A spraying drone needs 800 arms a year, each carrying one motor out from the body. Measured along the arm from the middle of its mount, two 10 mm wide seats with a 38.2 mm bore grip it at ±40.3 mm and two 8 mm wide clamps of the same bore hold the motor at 473 and 525 mm; an M4 key screw enters from above, plumb, so that it leans 7 degrees toward the arm's tip and crosses the arm's axis at 40.3, and an M3 one enters from the side at 473. The motor pulls upward with 110 N at 499 mm, three 4 mm leads must come out on top at 447 mm through a grommet for a 14 mm hole, and the arm rises outward at 7 degrees through a canopy wall at 60 mm, in rain and spray.

Round tube suits the bores at both ends and hides the leads, and sawing and jig drilling need no tooling beyond the jig. The tube is 38.1 × 0.9 mm and 579 mm long, from 50 mm behind the datum to the outer face of the last clamp.

The worst section is at the M4 key hole: 110 N × 459 mm = 50.5 N m over about 860 mm³, or 59 MPa. The edge of the hole sees about three times that, on every flight, so I choose 7075-T6 for its strength. Bare, it would pit in the spray, so the arms are anodised once they are drilled.

The key holes are 4.1 and 3.1 mm, only 0.1 mm over their screws, because they set the arm's turn and the motor's angle. The 14 mm lead hole sits near the tip, where bending is small. Water that gets in runs down toward the body, so a 3 mm drain underneath at 75 mm lets it out before the canopy.

The model, in CadQuery:

```python
"""Arm."""

import math
import cadquery as cq

TUBE_WALL = 0.9
SEAT_R, SEAT_SPAN = 125, 80  # level distance from the drone's middle to that of the two seats, and from seat to seat
KEY_PLAY = 0.1  # in the arm's holes for the screws that set its length and turn, and its motor's
ARM_D, DIHEDRAL = 38.1, 7
MOTOR_R = 620
SLOPE = math.tan(math.radians(DIHEDRAL))
MOTOR_S = round((MOTOR_R - SEAT_R) * math.hypot(1, SLOPE))  # along the arm
CLAMP_S = 26
CLAMP_T = 8
ARM_ROOT, ARM_END = -50, MOTOR_S + CLAMP_S + CLAMP_T / 2
LEAD_S = MOTOR_S - 52
LEAD_HOLE = 14
DRAIN_S, DRAIN_HOLE = 75, 3  # water leaves the arm short of the canopy
ARM_KEY = cq.Location((SEAT_SPAN / 2 * math.hypot(1, SLOPE), 0, 0), (0, DIHEDRAL, 0))  # z points out through the wall
POD_KEY = cq.Location((MOTOR_S - CLAMP_S, 0, 0), (-90, 0, 0))

arm_key_hole = cq.Workplane(cq.Plane(ARM_KEY)).circle((4 + KEY_PLAY) / 2).extrude(ARM_D)
pod_key_hole = cq.Workplane(cq.Plane(POD_KEY)).circle((3 + KEY_PLAY) / 2).extrude(ARM_D)
drain_hole = cq.Workplane("XY").center(DRAIN_S, 0).circle(DRAIN_HOLE / 2).extrude(-ARM_D)
lead_hole = cq.Workplane("XY").center(LEAD_S, 0).circle(LEAD_HOLE / 2).extrude(ARM_D)

arm = (
    cq.Workplane("YZ")
    .workplane(offset=ARM_ROOT)
    .circle(ARM_D / 2)
    .circle(ARM_D / 2 - TUBE_WALL)
    .extrude(ARM_END - ARM_ROOT)
    .cut(arm_key_hole)
    .cut(pod_key_hole)
    .cut(drain_hole)
    .cut(lead_hole)
)

result = arm
```
